This piece joins a hollow side beam to a cross member at each of a drone frame's four corners. One shape must fit all four.

Datum: a point on the beam's centre line; s runs along the beam, h up. The member's flat face is 14 mm from the datum and leans 20.9° from square to the beam, its top nearer. It is 50 mm high, centred on the datum. Square to that face are M6 threads 10 mm above and below the datum, and 4 mm pin holes, 7 mm deep, 18 mm above and below it. The beam's bore is 16 × 56 mm. Holes of 5.5 mm for M5 bolts cross it at (40, -18), (63, 1), (104, -16) and (104, 4). Cables need the bore free beyond s = 115. At the two rear corners all of this lies upside down, with h pointing down.

The joint carries 104 N m of vertical bending at the datum, 265 N of shear that adds to it along s, and 57 N m of twist, outdoors. We need 1,200 a year.

The plug has to slide into the beam yet carry bending and twist, so I mill it from 6061-T6 at 15.7 × 55.7 mm, 0.15 mm clear on each side. Its end is cut at 20.9° to sit flat on the member.

Two M6 screws hold it there, with 13 mm of metal under their heads. The upper head sits in an open notch. The lower one is reached through an 11 mm bore that opens at a step in the top edge. They lie about 35 and 15 mm from the edge on which the joint tilts, where bending is about 110 N m, so the farther one takes 110,000 N mm × 35 mm / (35² + 15²) mm² = 2.7 kN. Twist goes to two 4 mm pins 36 mm apart: 57 N m / 0.036 m = 1.6 kN each.

The four M5 holes share the beam's bending, about 125 N m at their middle, and the worst bolt sees about 1.5 kN. The plug ends at s = 112, short of the cables, and 1.5 mm chamfers on its sides guide the beam on.

The part in CadQuery (millimetres):

```python
"""Beam plug. Bolted to an end member; the beam slides over it."""

import math
import cadquery as cq

BOTH = (1, -1)
CLEAR = {3: 3.4, 4: 4.5, 5: 5.5, 6: 6.6, 8: 8.5}
TILT = 8.5
NOSE_Y, NOSE_Z, TAIL_Y, TAIL_Z = -246, 506, 203, 407
MEMBER_IN = 14
BEAM_W = 20
BEAM_H = 60
BEAM_WALL = 2
BEAM_SLOPE = math.degrees(math.atan2(NOSE_Z - TAIL_Z, TAIL_Y - NOSE_Y))
MITRE = TILT + BEAM_SLOPE
BEAM_START = MEMBER_IN / math.cos(math.radians(MITRE))
PLUG_BOLT_Z, PLUG_SEAT, PLUG_L, PLUG_LEAD = 10, 27, 112, 1.5
DOWEL_D, DOWEL_L, DOWEL_Z = 4, 12, 18  # a pair of spring pins takes a beam's twist from each plug
PLUG_HOLES = [(40, -18), (63, 1), (104, -16), (104, 4)]


def turned(p, degrees):
    a = math.radians(degrees)
    return p[0] * math.cos(a) - p[1] * math.sin(a), p[0] * math.sin(a) + p[1] * math.cos(a)


def tan(degrees):
    return math.tan(math.radians(degrees))


half, high = BEAM_W / 2 - BEAM_WALL - 0.15, BEAM_H / 2 - BEAM_WALL - 0.15
lean = high * tan(MITRE)
square = cq.Plane(origin=(0, 0, 0), xDir=(1, 0, 0), normal=(0, *turned((-1, 0), MITRE)))
notch = [(*turned((PLUG_SEAT, 0), MITRE), 4.2), (PLUG_SEAT / math.cos(math.radians(MITRE)) - lean, high, 0)]  # seat of the upper bolt

# corners in (y, z), each with its own radius
corners = [
    (BEAM_START + lean, -high, 0),
    (PLUG_L, -high, 4),
    (PLUG_L, 20, 4),
    (79, 9, 4.5),
    (72, high, 2),
    *notch,
    (BEAM_START - lean, high, 0),
]
plug = cq.Workplane("YZ").polyline([(y, z) for y, z, r in corners]).close().extrude(half, both=True)
for y, z, r in corners:
    if r:
        plug = plug.edges(cq.selectors.NearestToPointSelector((0, y, z))).fillet(r)

plug = plug.cut(cq.Workplane("YZ").pushPoints(PLUG_HOLES).circle(CLEAR[5] / 2).extrude(half, both=True))

bolts = [(0, k * PLUG_BOLT_Z) for k in BOTH]
plug = plug.cut(cq.Workplane(square).pushPoints(bolts).circle(CLEAR[6] / 2).extrude(-PLUG_SEAT))
plug = plug.cut(
    cq.Workplane(square).workplane(offset=-PLUG_SEAT).pushPoints(bolts[1:]).circle(11 / 2).extrude(PLUG_SEAT - 90)
)
plug = plug.cut(
    cq.Workplane(square)
    .workplane(offset=-MEMBER_IN)
    .pushPoints([(0, k * DOWEL_Z) for k in BOTH])
    .circle(DOWEL_D / 2)
    .extrude(-DOWEL_L / 2 - 1)
)

for s in BOTH:  # lead-in
    plug = plug.cut(
        cq.Workplane("XY")
        .polyline([(s * half, PLUG_L - PLUG_LEAD), (s * half, PLUG_L), (s * (half - PLUG_LEAD), PLUG_L)])
        .close()
        .extrude(high, both=True)
    )

result = plug
```
